- Pressure housing for the power and data junction of an underwater vehicle.
- Datum: its own axis; deck top z 0.
- Deck below: four M6 screws on radius 60, at 45°, reach 10 mm up.
- Lid above: 174 mm across, with a plug 149.87 mm in diameter and 10 mm deep that carries one O-ring. Eight stainless M5 screws on radius 81, the first at 22.5°, reach 8 mm down. The lid carries a zinc anode.
- Circuit board: 144 mm across; it hangs from the lid, and its screws end 61 mm below the lid's seat.
- Bulkhead: 95 mm from the axis.
- The lid must come off by hand tools after months at sea.
- Pressure: 30 bar outside, 45 bar in test.
- Sea water and fresh water.
- Yearly need: 40.

A round pot carries outside pressure as even hoop stress. The board sets the bore at 150 mm. A 3.5 mm wall then bears about 103 MPa at 45 bar, against roughly 240 MPa yield for 6061-T6.

The floor works harder. It is 17 mm thick, with a 104 mm recess beneath that leaves 13 mm. Taken as freely supported, it bears 1.24 x 4.5 x 75² / 13² = 186 MPa. Wall and floor meet in a 12 mm blend, where I estimate a peak of 217 MPa, to be proof tested. The foot threads stay blind in the thick outer ring.

The rim widens to 174 mm over 16 mm of height for the M5 threads. At 83 mm high, the pot leaves about 5 mm below the board's screws. A ramp at the mouth lets the O-ring in uncut. Two notches in the rim take blades to lever the lid off. The pot is turned from bar and hard anodised with its threads masked, so that the lid's screws bond it to the zinc anode, which guards the bare threads in sea water. In fresh water zinc does little, but there stainless screws attack aluminium far more slowly.

CAD program (build123d, mm):

```python
"""Junction box."""

import functools
import math
from build123d import *

PITCH = {3: 0.5, 4: 0.7, 5: 0.8, 6: 1, 8: 1.25}
RIM_CHAMFER = 1
SEAL_ENTRY = (0.7, 2)
PRY_W, PRY_IN, PRY_DEPTH = 16, 5, 2  # notches in which two blades lever the lid off its O-ring
DRIVE_TAPPED = 10
BOX_BORE, BOX_D, BOX_RIM_D, BOX_RIM, BOX_H, BOX_FLOOR = 150, 157, 174, 16, 83, 17
BOX_RECESS, BOX_RECESS_DEPTH = 104, 4  # inside the ring of foot screws
BOX_FLOOR_R, BOX_RIM_R = 12, 3  # blends of the wall into floor and rim
BOX_FOOT_R, BOX_FOOT_TAPPED, LID_SCREW_R, LID_SCREWS, LID_TAPPED = 60, 11.5, 81, 8, 10


def polar(r, angle):
    return (r * math.cos(math.radians(angle)), r * math.sin(math.radians(angle)))


def ring_of(r, count, start=0):
    return [polar(r, start + 360 * k / count) for k in range(count)]


def on_top(points, z):
    return [Pos(x, y, z) for x, y in points]


def underneath(points, z):
    return [Pos(x, y, z) * Rot(180, 0, 0) for x, y in points]


def rounded(points, plane=Plane.XY):
    """A sketch through corners (u, v, radius)."""
    with BuildSketch(mode=Mode.PRIVATE) as sketch:
        with BuildLine():
            Polyline(*[p[:2] for p in points], close=True)
        make_face()
        for u, v, radius in points:
            if radius:
                fillet(sketch.vertices().sort_by_distance((u, v, 0))[0], radius)
    return plane * sketch.sketch


def steps(*rows):
    """The half section of a row of diameters (d, from z, to z), to revolve about z."""
    with BuildSketch(Plane.XZ, mode=Mode.PRIVATE) as sketch:
        for d, start, end in rows:
            with Locations((0, start)):
                Rectangle(d / 2, end - start, align=Align.MIN)
    return sketch.sketch


def seal_entry(bore, mouth, inward):
    """The half section of the ramp at a seal bore's mouth; inward is +1 or -1 along z."""
    flare, length = SEAL_ENTRY
    return rounded([(0, mouth, 0), (bore / 2 + flare, mouth, 0), (bore / 2, mouth + inward * length, 0), (0, mouth + inward * length, 0)], Plane.XZ)


def pry_notches(d, z):
    """Two notches in the rim of a housing of this diameter."""
    with BuildSketch(Plane.XY.offset(z), mode=Mode.PRIVATE) as sketch:
        with PolarLocations(d / 2, 2):
            SlotOverall(PRY_W, 2 * PRY_IN, rotation=90)
    return sketch.sketch


def rims(builder, *rows):
    """The round edges about z at each (diameter, z)."""
    return [e for e in builder.edges().filter_by(GeomType.CIRCLE)
            if any(abs(2 * e.radius - d) < 0.15 and (e.arc_center - Vector(0, 0, z)).length < 0.01 for d, z in rows)]


def pilot_depth(size, depth):
    return depth + 3 * PITCH[size]


@functools.cache
def tapped(size, depth):
    """What a blind tapped hole takes away below z = 0: thread, pilot and drill point."""
    pilot, floor = (size - PITCH[size]) / 2, pilot_depth(size, depth)
    with BuildPart(mode=Mode.PRIVATE) as hole:
        with BuildSketch(Plane.XZ):
            Polygon((0, 0), (0, -floor - pilot * math.tan(math.radians(20))), (pilot, -floor), (pilot, -depth), (size / 2, -depth), (size / 2, 0), align=None)
        revolve()
    return hole.part


LID_HOLES, BOX_FEET = ring_of(LID_SCREW_R, LID_SCREWS, 180 / LID_SCREWS), ring_of(BOX_FOOT_R, 4, 45)
height = BOX_H
studs = ()

with BuildPart() as box:
    revolve(steps((BOX_D, 0, height), (BOX_RIM_D, height - BOX_RIM, height)))
    revolve(steps((BOX_RECESS, 0, BOX_RECESS_DEPTH), (BOX_BORE, BOX_FLOOR, height)), mode=Mode.SUBTRACT)
    fillet(rims(box, (BOX_BORE, BOX_FLOOR)), BOX_FLOOR_R)
    fillet(rims(box, (BOX_D, height - BOX_RIM)), BOX_RIM_R)
    revolve(seal_entry(BOX_BORE, height, -1), mode=Mode.SUBTRACT)
    chamfer(rims(box, (BOX_D, 0), (BOX_RIM_D, height)), RIM_CHAMFER)
    extrude(pry_notches(BOX_RIM_D, height), -PRY_DEPTH, mode=Mode.SUBTRACT)
    with Locations(*on_top(LID_HOLES, height)):
        add(tapped(5, LID_TAPPED), mode=Mode.SUBTRACT)
    with Locations(*underneath(BOX_FEET, 0)):
        add(tapped(6, BOX_FOOT_TAPPED), mode=Mode.SUBTRACT)
    for stud in on_top(studs, BOX_FLOOR):
        with Locations(stud):
            add(tapped(4, DRIVE_TAPPED), mode=Mode.SUBTRACT)

result = box.part
```
